Two bearing posts in a small music box have slots open at the top, so that the crank can be laid in. Each slot then needs a cover that keeps the 2.8 mm shaft down; with two in each box, that makes 1,000,000 covers a year.

The post's flat top measures 9.53 × 3.53 mm with round ends, and the cover should not overhang it. The slot, 2.9 mm wide, crosses the middle of the top. Two cast zinc studs, 1.5 mm across, stand 3 mm either side of the centre and rise 1.56 mm; they can be spread to hold the cover. The shaft lifts against it with up to 15 N while turning. It is visible and should look gold.

A flat plate does this, pierced and blanked from mild steel strip, tumbled, and barrel plated gold.

It is 9.5 × 3.5 mm with round ends, which just fills the post's top. The holes are 1.7 mm, loose enough to drop over both 1.5 mm studs. That leaves 0.9 mm of metal beside each hole, more than the sheet's thickness, so the edge does not bulge when the holes are pierced.

The thickness is 0.7 mm. Taken as a beam between the studs, 15 N × 6 mm / 4 = 22.5 N mm bends it to about 80 MPa, well within mild steel. It also leaves 0.86 mm of each stud standing above, enough metal to spread into a head wider than the hole. The plate is the same both ways up and both ways round, so it can be fed in any position.

The part in OpenSCAD (millimetres):

```openscad
// Strap.

$fn = 96;

STUD_PITCH = 6;
STRAP_W = 3.5;
STRAP_T = 0.7;
STRAP_HOLE = 1.7;
eps = 0.01;

module at_studs() {
    for (x = [-STUD_PITCH / 2, STUD_PITCH / 2])
        translate([x, 0, 0])
            children();
}

difference() {
    hull()
        at_studs()
            cylinder(h = STRAP_T, d = STRAP_W);

    at_studs()
        translate([0, 0, -eps])
            cylinder(h = STRAP_T + 2 * eps, d = STRAP_HOLE);
}
```
